Three of these idlers sit between sun and ring in a wheel's gear stage, so the yearly number is 4,500.

From the gear's own axis and one end face:
- The sun (12 teeth, shift +0.4) has its axis 13.5 mm away. The fixed ring has 96 teeth and is cut to suit a planet shifted by -0.4. Both: module 0.5, 20 degrees, teeth 0.025 mm thin.
- A 5 x 8 x 10 needle cage runs on a 5 mm m6 pin.
- Thrust washers 10 mm across stand 10.2 mm apart, one at each end.

Each mesh carries 93 N at peak, and the gear turns at 635 rpm on its pin. Under load the carrier shifts up to 0.05 mm off centre, and the teeth must stay free. Total play a mesh should stay near 0.1 mm. Ring and sun are slid in blind from one end at assembly. Greased and closed in.

Needles roll directly in the bore, so the gear has to be its own bearing ring. That settles 100Cr6, hardened through, with bore and both faces ground after hobbing.

The centre distance fixes 42 teeth: 2 × 13.5/0.5 - 12. The sun's +0.4 shift asks for -0.4 here, which brings the tips to 21.6 mm.

The carrier's 0.05 mm shift moves the three planets along their orbit by different amounts, up to √3 × 0.05 = 0.087 mm apart, and the play has to take that up. I thin the teeth by 0.065 mm. With the mate's 0.025 mm that makes 0.09 mm of play a mesh, which is just enough.

The gear is 10 mm wide, the length of the needles, and floats by 0.2 mm between its washers. The bore is 8.025 mm, which leaves the needles running play on an m6 pin. On the end where sun and ring enter, the tooth tips have a 0.5 mm chamfer so that the gears find each other.

CAD program (build123d, mm):

```python
"""Planet gear."""

import math
from build123d import *

EDGE, LEAD = 0.3, 0.5                       # broken edge, lead-in chamfer
MODULE, PRESSURE_ANGLE, SHIFT, BACKLASH = 0.5, 20, 0.4, 0.025
PLANET_BACKLASH = 0.065                     # thinner teeth, which stay free when the loaded carrier rides off centre in its bearings
PLANET_TEETH = 42
PLANET_TIP_D = MODULE * (PLANET_TEETH + 2 - 2 * SHIFT)
PLANET_W = 10
PLANET_BORE = 8.025


def polar(radius, angle):
    return radius * math.cos(math.radians(angle)), radius * math.sin(math.radians(angle))


def half_section(*corners):
    """The section of a turned piece, from (diameter, z) corners."""
    with BuildSketch(Plane.XZ) as section:
        Polygon(*[(d / 2, z) for d, z in corners], align=None)
    return section.sketch


def rims(part, *places):
    """The round edges about the axis at these (diameter, z)."""
    return [e for e in part.edges().filter_by(GeomType.CIRCLE)
            if any(abs(2 * e.radius - d) < 1e-3 and (e.arc_center - Vector(0, 0, z)).length < 1e-3 for d, z in places)]


def gear_outline(teeth, shift, backlash=BACKLASH, addendum=1, dedendum=1.25, turn=0):
    """Involute teeth, the first one on +X."""
    alpha, pitch = math.radians(PRESSURE_ANGLE), MODULE * teeth / 2
    base, tip, root = pitch * math.cos(alpha), pitch + MODULE * (addendum + shift), pitch - MODULE * (dedendum - shift)
    thickness = MODULE * (math.pi / 2 + 2 * shift * math.tan(alpha)) - backlash

    def half_angle(radius):
        roll = math.acos(min(base / radius, 1))
        return math.degrees(thickness / (2 * pitch) + math.tan(alpha) - alpha - math.tan(roll) + roll)

    foot = max(base, root)
    radii = [foot + (tip - foot) * (k / 4) ** 1.5 for k in range(5)]
    step = 360 / teeth
    with BuildLine() as tooth:
        for side in (-1, 1):
            Spline(*[polar(r, side * half_angle(r)) for r in radii])
            if root < base:
                Line(*[polar(r, side * half_angle(foot)) for r in (root, foot)])
        ThreePointArc(*[polar(tip, side * half_angle(tip)) for side in (-1, 0, 1)])
        ThreePointArc(*[polar(root, a) for a in (half_angle(foot), step / 2, step - half_angle(foot))])
    return Face(Wire([edge.rotate(Axis.Z, turn + k * step) for k in range(teeth) for edge in tooth.edges()]))


with BuildPart() as planet:
    extrude(gear_outline(PLANET_TEETH, -SHIFT, PLANET_BACKLASH), PLANET_W)
    Hole(PLANET_BORE / 2)
    chamfer(rims(planet, (PLANET_BORE, 0), (PLANET_BORE, PLANET_W)), EDGE)
    # Ring and sun slide into mesh over the chamfered tooth ends.
    revolve(half_section((PLANET_TIP_D - 2 * LEAD, PLANET_W), (PLANET_TIP_D + 2 * LEAD, PLANET_W),
                         (PLANET_TIP_D + 2 * LEAD, PLANET_W - 2 * LEAD)), Axis.Z, mode=Mode.SUBTRACT)

result = planet.part
```
